Please design the hanger that holds the ends of two rails under an aircraft's belly. Both rails are drawn 12 mm tube and run along y. Datum: the lower rail's axis, x outward, z up. The upper rail lies at x = 21, z = 41.5, and the belly plate's underside at z = 51.5. The plate is 2 mm thick and can take press nuts and dowel holes.

Both rails are pushed in endwise during assembly and must then be held fast; they come out again for service. A cross bar 6 mm thick lies against the hanger's inner side and ties it to its opposite number. The bar has an M3 thread at x = 0, z = 10.5.

The lower rail loads each hanger with 45 N downward in a hard landing. The upper rail's landing load goes into other supports nearer the middle, so here it only has to be kept in place. Screws must be reachable from below or from the side. Four per aircraft, 240 a year.

Nothing here is heavily loaded: 45 N on a web 9 x 8 mm is about 1 MPa, even at its screw hole. The foot is worst off: the rail hangs 11.5 mm beside its screw, and 520 N mm on the 3.5 x 6 mm left beside the 4.5 mm hole bends it with 25 MPa, against a yield strength of about 275 MPa. What matters is gripping two tubes and placing them exactly, so one plate, 8 mm thick, is milled in 6061-T6 with both bores in it.

The bores are 12.1 mm, so a drawn tube slides through while the clamp is open. Each is slit 1.6 mm wide on its outer side, and an M3 screw closes it. The screw enters from below and threads into the upper lug, so a key reaches it with the plate in place. The screw's 5.5 mm head sits in a 6.5 mm spot face under each clamp's lower lug. On the plain lug it couldn't sit flat: the 2.6 mm fillet between ring and lug runs 1.1 mm under its edge and stands 0.24 mm proud there. The spot face goes 0.2 mm into the lug, so that it cleans up all round, and leaves the lug 4.5 mm thick. The ring round each tube is about 3 mm thick.

The top edge lies flat against the belly. An M4 screw passes up through a 6 mm foot at x = -11.5, and a 3 mm dowel directly above the lower rail fixes the rail's position while the screw is tightened. A 3.4 mm hole through the web takes the cross bar's screw and leaves 2.8 mm of metal on each side.

The model, in FreeCAD:

```python
"""Rail hanger."""

import math

import FreeCAD as App
import Part
from FreeCAD import Vector

CLEAR = {2.5: 2.9, 3: 3.4, 4: 4.5}
DOWEL_D = 3
DOWEL_L = 8
LEAD_IN = 0.3
TIGHT = 0.02
PLATE_T = 2
HUB_Z = 495
BELLY_Z = HUB_Z - PLATE_T
RAIL_D = 12
RAIL_GRIP_D = RAIL_D + 0.1  # an open clamp lets the drawn tube slide through
PAYLOAD_RAIL, LEG_RAIL = (75, 441.5), (96, 483)  # x and z
HANGER_T = 8
HANGER_SCREW = 63.5
HANGER_PINCH, SLIT_W = 10.5, 1.6
LUG, LUG_TIP = 5.5, 14.5  # half the width of a clamp's lug, and how far it reaches from the rail
SPOT_D, SPOT_SINK = 6.5, 0.2  # spot face for a clamp screw's head, and how far it goes into the lug
BAR_RISE = 10.5
Z = Vector(0, 0, 1)
Y = Vector(0, 1, 0)
DOWN = Vector(0, 0, -1)


def rounded_path(corners):
    """Closed lines through corners, each (point, radius), joined by arcs."""
    arcs = []
    for k, (p, r) in enumerate(corners):
        a = (corners[k - 1][0] - p).normalize()
        b = (corners[(k + 1) % len(corners)][0] - p).normalize()
        half = math.acos(a.dot(b)) / 2
        reach = r / math.tan(half)
        middle = p + (a + b).normalize() * (r / math.sin(half) - r)
        arcs.append((p + a * reach, middle, p + b * reach))
    edges = []
    for arc, following in zip(arcs, arcs[1:] + arcs[:1]):
        edges.append(Part.Arc(*arc).toShape())
        edges.append(Part.LineSegment(arc[2], following[0]).toShape())
    return Part.Wire(edges)


def outline(*corners):
    """A face in XZ from corners (x, z, radius)."""
    return Part.Face(rounded_path([(Vector(x, 0, z), r) for x, z, r in corners]))


def drill(at, along, d, depth):
    return Part.makeCylinder(d / 2, depth, Vector(*at), along)


def seat(at, along, d, depth):
    """A through bore with a lead-in at each end."""
    near = Vector(*at)
    far = near + along * depth
    return [drill(at, along, d, depth),
            Part.makeCone(d / 2 + LEAD_IN, d / 2, LEAD_IN, near, along),
            Part.makeCone(d / 2 + LEAD_IN, d / 2, LEAD_IN, far, along * -1)]


dx, dz, top = LEG_RAIL[0] - PAYLOAD_RAIL[0], LEG_RAIL[1] - PAYLOAD_RAIL[1], BELLY_Z - PAYLOAD_RAIL[1]

# 12 mm rails
side = outline((-9, -9, 9), (5, -9, 5), (7.5, -LUG, 2.6), (LUG_TIP, -LUG, 1), (LUG_TIP, LUG, 1), (4.5, 7, 2.6), (4.5, top - 7, 2.6), (dx - 9, top - 7, 2.6),
               (dx - 9, dz - 9, 9), (dx + 5, dz - 9, 5), (dx + 7.5, dz - LUG, 2.6), (dx + LUG_TIP, dz - LUG, 1), (dx + LUG_TIP, top, 1),
               (-17.5, top, 1), (-17.5, top - 6, 1), (-4.5, top - 6, 2.6), (-4.5, 9, 2.6), (-9, 4.5, 6))
side.translate(Vector(0, -HANGER_T / 2, 0))
hanger = side.extrude(Vector(0, HANGER_T, 0))

cuts = []
for x, z in ((0, 0), (dx, dz)):
    cuts += seat((x, -HANGER_T / 2, z), Y, RAIL_GRIP_D, HANGER_T)
    cuts.append(Part.makeBox(15, HANGER_T, SLIT_W, Vector(x, -HANGER_T / 2, z - SLIT_W / 2)))
    cuts.append(drill((x + HANGER_PINCH, 0, z), DOWN, CLEAR[3], 6))
    cuts.append(drill((x + HANGER_PINCH, 0, z - LUG + SPOT_SINK), DOWN, SPOT_D, 3))  # takes the fillet from under the screw's head
    cuts.append(drill((x + HANGER_PINCH, 0, z), Z, 3, 10))
cuts.append(drill((0, -HANGER_T / 2, BAR_RISE), Y, CLEAR[3], HANGER_T))
cuts.append(drill((HANGER_SCREW - PAYLOAD_RAIL[0], 0, top), DOWN, CLEAR[4], 6))
cuts.append(drill((0, 0, top), DOWN, DOWEL_D - TIGHT, DOWEL_L - PLATE_T))
for tool in cuts:
    hanger = hanger.cut(tool)

result = hanger.removeSplitter()
Part.show(result)
```
